The front of an outdoor robot's body needs a cover between its bumper and its top cover. Heights count from the ground, widths from the middle.

1. Outer shape: a drum about a cross axis at 165 mm height; 488 mm radius in the middle, 468 mm at 238 mm out, about 449 mm at the edges.
2. Neighbours: bumper top at 215 mm, top cover at 491 mm, side panels at ±275 mm. Gaps are 2 mm.
3. A sensor stand rises behind the skin and comes out through it. Its shelf, 100 mm wide, reaches down to 410 mm. A separate cover, 145 mm wide inside, closes round it later.
4. The nose must come off forward while the stand stays in place. Two blocks bonded inside it, one on each side, hold it to the electronics deck at ±215 mm, with two M5 screws each. The model still lacks these blocks.
5. Two headlamps, bodies 29.7 mm across, sit at ±150 mm and 245 mm height, square to the skin.
6. Rain, sun and stones. 120 a year.

The stand decides the opening. A closed hole would trap the nose on the stand's upper part, so the cover has a notch that is open at its top edge, and it can be drawn off forward.

The notch is 108 mm wide, 4 mm clear of the shelf on each side, and begins at 402 mm, 8 mm below it. It stays well inside the 145 mm of the cover that closes it. Its two lower corners have a radius of 5 mm, because a crack would start from a sharp corner in the ASA when a stone hits the nose or it is drawn off. The rounding ends at 407 mm, below the shelf, which keeps its 4 and 8 mm.

The shell is 3 mm ASA, vacuum formed and pulled forward: the drum's shape curves away from the middle in both directions, so it leaves the form freely. Trimming to 217 and 489 mm height and ±273 mm width gives the gaps. The lamps' 30 mm holes are drilled in a jig, square to the curved skin, so that the lamps' collars lie flat behind it.

CAD program (CadQuery, mm):

```python
"""Nose."""

import math
import cadquery as cq

WALL = 3
SEAM = 2  # gap between neighbouring covers
AXLE_Z = 165
DOME_Z, DOME_R = AXLE_Z, 488  # the body is a drum about the axle
DOME_EDGE = [(238, 468), (252, 455), (274, 449), (319, 434), (348, 414), (364, 390), (375, 352), (381, 200)]  # (x, radius) from the crease outward
DOME_BLEND = 12
DOME_BACK = 10  # inner radius of the section, well below the nose
SEAM_X = 274  # side panels meet the centre covers
NOSE_Z = 490  # seam between top cover and nose
FRONT_TOP = 215
LAMP_D = 30
HEADLAMP_X = 150
HEADLAMP_Z = 245
NOSE_NOTCH = (108, 402)
NOTCH_CORNER = 5  # radius of its lower corners, against cracks
FAR = 1000  # beyond any piece
SIDES = (-1, 1)


def dome_section(depth=0):
    """A symmetric section: an arc through the crown, then the corners of DOME_EDGE, closed near the axle."""
    x, r = DOME_EDGE[0]
    end = DOME_EDGE[-1][0]
    outline = (
        cq.Workplane("XZ", origin=(0, 0, DOME_Z))
        .moveTo(-x, r)
        .threePointArc((0, DOME_R), (x, r))
        .polyline(DOME_EDGE[1:] + [(end, DOME_BACK), (-end, DOME_BACK)] + [(-a, b) for a, b in DOME_EDGE[:0:-1]], includeCurrent=True)
        .close()
        .val()
    )
    face = cq.Face.makeFromWires(outline)
    corners = [v for v in face.Vertices() if v.Z > DOME_Z + DOME_BACK + 1]
    wire = face.fillet2D(DOME_BLEND, corners).outerWire()
    if depth:
        wire = wire.offset2D(-depth, "arc")[0]
    # the crown's centre lies beyond the axle, so it is revolved as a spline
    *others, crown = sorted(wire.Edges(), key=lambda e: e.Center().z)
    curve = cq.Edge.makeSpline(
        [crown.positionAt(k / 8) for k in range(9)],
        tangents=[crown.tangentAt(0), crown.tangentAt(1)],
    )
    return cq.Wire.assembleEdges([curve, *others])


def dome(depth=0):
    """The front half of the drum, revolved from the top forward."""
    return (
        cq.Workplane("XZ", origin=(0, 0, DOME_Z))
        .newObject([dome_section(depth)])
        .toPending()
        .revolve(180, (0, 0, 0), (-1, 0, 0))
    )


def headlamp(side):
    """The place of a headlamp on the crown; its z axis points outward."""
    half, edge_r = DOME_EDGE[0]
    rise = DOME_R - edge_r
    crown_r = (half**2 + rise**2) / (2 * rise)
    x, z = side * HEADLAMP_X, HEADLAMP_Z - DOME_Z
    out = math.sqrt(crown_r**2 - x**2)
    r = DOME_R - crown_r + out  # distance from the axle
    y = math.sqrt(r**2 - z**2)
    return cq.Plane(origin=(x, y, HEADLAMP_Z), normal=(x, out * y / r, out * z / r))


bottom, top = FRONT_TOP + SEAM, NOSE_Z - SEAM / 2
piece = (
    cq.Workplane("XY")
    .box(2 * SEAM_X - SEAM, FAR, top - bottom, centered=(True, False, False))
    .translate((0, 100, bottom))
)
notch = (
    cq.Workplane("XY")
    .box(NOSE_NOTCH[0], FAR, FAR, centered=(True, False, False))
    .edges("|Y and <Z")
    .fillet(NOTCH_CORNER)
    .translate((0, 0, NOSE_NOTCH[1]))
)

nose = dome().intersect(piece).cut(dome(WALL)).cut(notch)
for side in SIDES:
    # a flat-bottomed hole, 6 deep
    lamp = cq.Workplane(headlamp(side)).workplane(offset=-6).circle(LAMP_D / 2).extrude(6 + 2)
    nose = nose.cut(lamp)

result = nose
```
